- Four of these carry a 17 g camera gimbal under a drone and keep rotor shake out of the picture. The rotors turn at 150 Hz in hover and faster in climb.
- Datum: the outer face of the gimbal's ear, measured inward along the mount's level axis.
- Gimbal ear: from 0 to 1 mm, with a closed 2.2 mm eye.
- Frame rib: from 3.6 to 4.8 mm, with a closed 2.2 mm eye in line.
- The mount is fitted by hand from the rib's side, through both eyes, and must stay in without glue.
- 0 to 40 °C, sunlight and dust.
- Needed: two million a year.

To isolate 150 Hz, the gimbal has to swing well below it, so the mount needs a soft, slender middle. Silicone of 30 Shore A stays soft in the cold. It is pressed in a two-plate mould that parts along the axis.

Between the eyes is a waist 1.3 mm across and 1.7 mm long. In shear and bending I estimate 0.16 N/mm for each mount, so four give 640 N/m: √(640 / 0.017) / 2π = 31 Hz. Along the axis they are stiffer, about 70 Hz. The gimbal's weight sags them by only 0.17 N / 0.64 N/mm = 0.3 mm. Both frequencies need testing.

Necks of 2.2 mm fill the two eyes, 1 and 1.2 mm long. Flanges 3.6 mm across hold each from inside the gap, and 3.4 mm heads from outside. A tapered 3 mm tail leads through the eyes and gives the fingers or tweezers something to pull.

The model, in CadQuery:

```python
"""Gimbal damper."""

import cadquery as cq

FRAME_WALL = 1.2
DAMPER_NECK, DAMPER_FLANGE = 2.2, 0.45
GIMBAL_WAIST = 1.3
MOUNT_GAP = 2.6


def damper(first, gap, second, tail, waist):
    """A rubber spool with two necks, a slender waist between them and a tail to pull it through; z = 0 is the first neck's outer end"""
    r, a, b, c = DAMPER_NECK / 2, first, first + gap, first + gap + second
    fillet = 0.3
    return (
        cq.Workplane("XZ")
        .moveTo(0, -tail)
        .lineTo(0.6, -tail)
        .lineTo(1.1, -1.2)
        .lineTo(1.7, -0.5)
        .lineTo(1.7, 0)
        .lineTo(r, 0)
        .lineTo(r, a)
        .lineTo(1.8, a)
        .lineTo(1.8, a + DAMPER_FLANGE)
        .lineTo(waist / 2 + fillet, a + DAMPER_FLANGE)
        .tangentArcPoint((-fillet, fillet))
        .lineTo(waist / 2, b - DAMPER_FLANGE - fillet)
        .tangentArcPoint((fillet, fillet))
        .lineTo(1.8, b - DAMPER_FLANGE)
        .lineTo(1.8, b)
        .lineTo(r, b)
        .lineTo(r, c)
        .lineTo(1.7, c)
        .lineTo(1.7, c + 0.5)
        .lineTo(1.1, c + 1)
        .lineTo(0, c + 1)
        .close()
        .revolve(360, (0, 0), (0, 1))
    )


result = damper(1, MOUNT_GAP, FRAME_WALL, 3, GIMBAL_WAIST)
```
